In each phase of a 10 mm stepper this part insulates one end of the coil and holds its two terminals. Lengths are from the seam between the phases. A steel yoke fills 0 to 0.4 mm and reaches 4.9 mm radius; its poles stand up to 3.1 mm radius. The coil starts at 1.35 mm, 8.9 mm outside, bonded into a solid ring and lined with its own tape at 6.5 mm. A cup with a 9.2 mm bore surrounds it, with a notch 4.7 mm wide at the top that runs to 1.65 mm. The terminals are 0.4 mm pins at x = ±1.2, 0.9 mm from the seam, starting 3.75 mm above the axis. They pass up into a board whose underside is at 5.9 mm. Wire is wrapped on them below the board and tinned at 380 °C. The moulding shop can't fill 0.3 mm walls; 100,000 a year.

The coil holds itself together and brings its own lining, and between it and the yoke's poles only 0.15 mm is free. A barrel can't be moulded there and isn't needed, so the part is one flange with a terminal block.

The flange is 9.0 mm across and 0.95 mm thick, filling the space from yoke to coil. Its 6.5 mm bore has a small lead-in over the bends of the poles. A flat on one side keeps the gate's stub away from the cup, and the winding arbor drives by it.

The block is 4.4 mm wide, leaves through the cup's notch and ends flush with the flange, clear of the winding. It grips each pin over 1.5 mm. Above that, two 0.45 mm ribs carry the board and leave a channel 0.65 mm high for the wrapped wire.

PPS with 40% glass melts at about 280 °C and stands a tinning touch of under a second. The pins are moulded in.

CAD program (build123d, mm):

```python
"""Bobbin. z = 0 is the motor's seam. The flange lies on the inner yoke and holds the terminal pins; two ribs on its block carry the board."""

from build123d import *

CAN_D = 10.0
IRON_T = 0.4
LUG_INSET = 0.1
BOBBIN_BORE, BOBBIN_D, BOBBIN_LEAD = 6.5, 9.0, 0.1
GATE_FLAT_X = 4.1  # keeps the gate's stub off the cup; the winding arbor's nest fills it out and drives by it
BLOCK_W, BLOCK_L, BLOCK_TOP, RIB_W = 4.4, 1.35, 5.25, 0.45  # the block ends flush with the flange, clear of the winding room
TERMINAL_D = 0.4
TERMINAL_FOOT = 3.75
TERMINAL_X = 1.2
TERMINAL_Z = 0.9
BOARD_UNDER = 5.9  # above the motor's axis, on the bobbins' ribs
ON_BASE = (Align.CENTER, Align.CENTER, Align.MIN)

with BuildPart() as bobbin:
    with Locations((0, 0, IRON_T)):
        Cylinder(BOBBIN_D / 2, BLOCK_L - IRON_T, align=ON_BASE)
    split(bisect_by=Plane.YZ.offset(GATE_FLAT_X), keep=Keep.BOTTOM)
    with Locations(Plane((0, 0, IRON_T), z_dir=(0, 0, -1))):
        CounterSinkHole(BOBBIN_BORE / 2, BOBBIN_BORE / 2 + BOBBIN_LEAD, BLOCK_L, 90)
    with BuildSketch(Plane.YZ):
        over_lug = CAN_D / 2 - LUG_INSET / 2
        Polygon((TERMINAL_FOOT, IRON_T), (over_lug, IRON_T), (over_lug, 0), (BOARD_UNDER, 0), (BOARD_UNDER, BLOCK_L), (TERMINAL_FOOT, BLOCK_L), align=None)
    extrude(amount=BLOCK_W / 2, both=True)
    with Locations((0, BLOCK_TOP, 0)):
        Box(BLOCK_W - 2 * RIB_W, CAN_D, CAN_D, align=(Align.CENTER, Align.MIN, Align.CENTER), mode=Mode.SUBTRACT)
    with BuildSketch(Plane.XZ.offset(-BLOCK_TOP)):
        with Locations((TERMINAL_X, TERMINAL_Z), (-TERMINAL_X, TERMINAL_Z)):
            Circle(TERMINAL_D / 2)
    extrude(amount=BLOCK_TOP - TERMINAL_FOOT, mode=Mode.SUBTRACT)

result = bobbin.part
```
